This part lies between a propeller's hub and the M10 lock nut that holds it; 320 are needed a year. The hub is carbon laminate over foam, 48 mm across, and turns at up to 3,600 rpm in rain and salt air. Two 4.1 mm dowel holes on a 21 mm circle open in its top face. The nut measures 16 mm across flats, is 11.4 mm high and clamps with about 5 kN. Above the hub's face the shaft's thread starts at 1 mm and ends at 18 mm.

The nut alone would press on about 140 mm² of laminate, at 35 MPa, and its corners would reach the dowel holes. The washer has to spread that force past the holes, whose outer edges lie 12.6 mm from the axis.

I make it 34 mm across, so it bears on a closed ring outside the holes and also covers them. The pressure falls to about 5,000 / 730 = 7 MPa. At 4 mm thick it is stiff enough to carry the load beyond the nut, and with the nut on top 2.6 mm of thread still show. The bore of 10.2 mm slips over the M10 thread.

It is turned from 6061-T6 bar and parted off. All edges have 0.5 mm chamfers, so none cuts into the laminate and it can go on either way up. Anodising protects it from salt.

The model, in CadQuery:

```python
"""Prop washer."""

import cadquery as cq

WASHER_T = 4


def bush(bore, d, length, edge=0.5):
    r, o = bore / 2, d / 2
    return [(r + edge, 0), (o - edge, 0), (o, edge), (o, length - edge), (o - edge, length), (r + edge, length), (r, length - edge), (r, edge)]


WASHER_PROFILE = bush(10.2, 34, WASHER_T)

# Revolves (radius, z) about z.
result = cq.Workplane("XZ").polyline(WASHER_PROFILE).close().revolve(360, (0, 0), (0, 1))
```
